- Short lever in a robot's shoulder that pulls a rod to raise and lower the forearm.
- Datum: drive axis at the origin; angles anticlockwise.
- Hub: 12 mm spigot, three M3 screws on an 11 mm radius at -175°, -130° and -85°.
- Rod pin: 35 mm from the axis at 12°, pressed into a 6 mm hole. The rod runs 0.5 mm from the crank's face.
- Load: 3.6 N m motor peak, or about 100 N across the lever at the pin.
- Three things pass at 24 mm radius, as seen from the crank:
  - a fixed 8 mm rubber stop, from 90° to 190°, to be met 3° beyond each end;
  - a 4 mm sensor, from 25° to 125°, to be covered up to 77°;
  - an 8 mm rubber post on the upper arm, from 334° down to 228°, to be met at 226°, and otherwise free.
- One per robot, 600 a year.

Everything this lever does lies in one plane, so it is a 3 mm plate of 6061-T6, laser-cut with its stops and flag in the outline. Hub bore and pin hole are reamed in a jig, since their 35 mm distance must match the forearm's lever.

A boss of 19 mm radius surrounds the hub's screws and passes 1 mm inside the arm's rubber post. A straight flank from boss to pin would hit that post when the elbow folds, so that side is hollowed to 6.5 mm from the lever's centre line. The neck is still over 18 mm wide there, and 100 N across the lever at the pin bends it with less than 10 MPa.

Two lugs reach out to 28 mm radius. The one from 12° to 77° is the sensor's flag and the first stop. The narrow one from 203° to 216° works on both edges: the fixed stop meets one, the arm's post the other.

The model, in build123d:

```python
"""Crank."""

import math
from build123d import *

def polar(radius, angle, about=(0, 0)):
    return about[0] + radius * math.cos(math.radians(angle)), about[1] + radius * math.sin(math.radians(angle))


PLATE = 3
M3_CLEAR = 3.4
M3_SINK = 6.8
LEAD_IN = 0.3
LEVER = 35
TAIL_ANGLE = 12
CRANK_PIN = polar(LEVER, TAIL_ANGLE)
STUB_D = 6
HUB_SPIGOT = 12
HUB_SCREWS = [polar(11, a) for a in (-45, 0, 45)]
HUB_TURNS = (-90, -130)  # of the hub's screws, on the upper arm and on the crank
DROOP_RANGE = (-10, 90)
OVERRUN = 3
WIDEST = 140
FLAG_R = 24
LUG_R = 28
LUG_CORNER = 1
STOP_ANGLE = 280
OPENING_ANGLE = 6
BUFFER_D = 8
RUBBER_ANGLE = math.degrees(math.asin(BUFFER_D / 2 / FLAG_R))
STOP_EDGES = (STOP_ANGLE - RUBBER_ANGLE - OVERRUN, STOP_ANGLE + RUBBER_ANGLE + OVERRUN)  # of the lugs, at the ends of a range
CRANK_LUGS = [(TAIL_ANGLE, STOP_EDGES[0] - 180 + DROOP_RANGE[0]), (STOP_EDGES[1] - 180 + DROOP_RANGE[1], 360 + OPENING_ANGLE - RUBBER_ANGLE - WIDEST)]
CRANK_BOSS = 19
LEVEL_BOSS = 6.5
FLIP = Rot(180, 0, 0)


def rim(circles):
    """The outline that runs anticlockwise round circles (x, y, radius) on their tangents; a negative radius is a hollow."""
    ways = []
    for (x0, y0, r0), (x1, y1, r1) in zip(circles, circles[1:] + circles[:1]):
        ways.append(math.degrees(math.atan2(y1 - y0, x1 - x0) + math.asin((r0 - r1) / math.hypot(x1 - x0, y1 - y0))))
    edges = []
    for k, (x, y, r) in enumerate(circles):
        come, go, ahead = ways[k - 1], ways[k], circles[(k + 1) % len(circles)]
        sweep = (go - come) % 360 if r > 0 else -((come - go) % 360)
        if r:
            edges.append(Edge.make_three_point_arc(*(polar(r, come + sweep * f - 90, (x, y)) for f in (0, 0.5, 1))))
        edges.append(Edge.make_line(polar(r, go - 90, (x, y)), polar(ahead[2], go - 90, ahead)))
    return Face(Wire(edges))


def mouths(at, t):
    """Both ends of a hole through a plate that lies on z = 0, each facing outward."""
    return Pos(*at, t), Pos(*at) * FLIP


def sector(start, end):
    with BuildSketch(mode=Mode.PRIVATE) as lug:
        with BuildLine():
            Polyline(polar(LUG_R, end), (0, 0), polar(LUG_R, start))
            CenterArc((0, 0), LUG_R, start, end - start)
        make_face()
    return lug.sketch


def link_plate(circles, fits, screws=(), holes=(), lugs=()):
    """A plate with its reamed fits (place, diameter), its screw holes that are sunk in the upper face, its plain ones, and its lugs (from, to)."""
    outline = rim(circles)
    with BuildPart() as plate:
        with BuildSketch() as plan:
            add([outline, *[sector(*angles) for angles in lugs]])
            if lugs:
                fillet([corner for corner in plan.vertices() if all(corner.distance_to(blend) > 0.01 for blend in outline.vertices())], LUG_CORNER)
        extrude(amount=PLATE)
        for at, d in fits:
            with Locations(*mouths(at, PLATE)):
                CounterSinkHole(d / 2, d / 2 + LEAD_IN, PLATE, 90)
        for at in holes:
            with Locations(at):
                Hole(M3_CLEAR / 2, PLATE)
        for x, y in screws:
            with Locations((x, y, PLATE)):
                CounterSinkHole(M3_CLEAR / 2, M3_SINK / 2, PLATE, 90)
    return plate.part


ORIGIN = (0, 0)
CRANK_FITS = [(ORIGIN, HUB_SPIGOT), (CRANK_PIN, STUB_D)]
UPPER_HUB_HOLES, CRANK_HUB_HOLES = ([tuple(Vector(at).rotate(Axis.Z, turn))[:2] for at in HUB_SCREWS] for turn in HUB_TURNS)

throat = polar(LEVEL_BOSS + 5, TAIL_ANGLE - 90, polar(CRANK_BOSS + 2.5, TAIL_ANGLE))  # it clears the upper arm's post when the elbow is folded

result = link_plate([(*ORIGIN, CRANK_BOSS), (*throat, -5), (*CRANK_PIN, LEVEL_BOSS)], CRANK_FITS, holes=CRANK_HUB_HOLES, lugs=CRANK_LUGS)
```
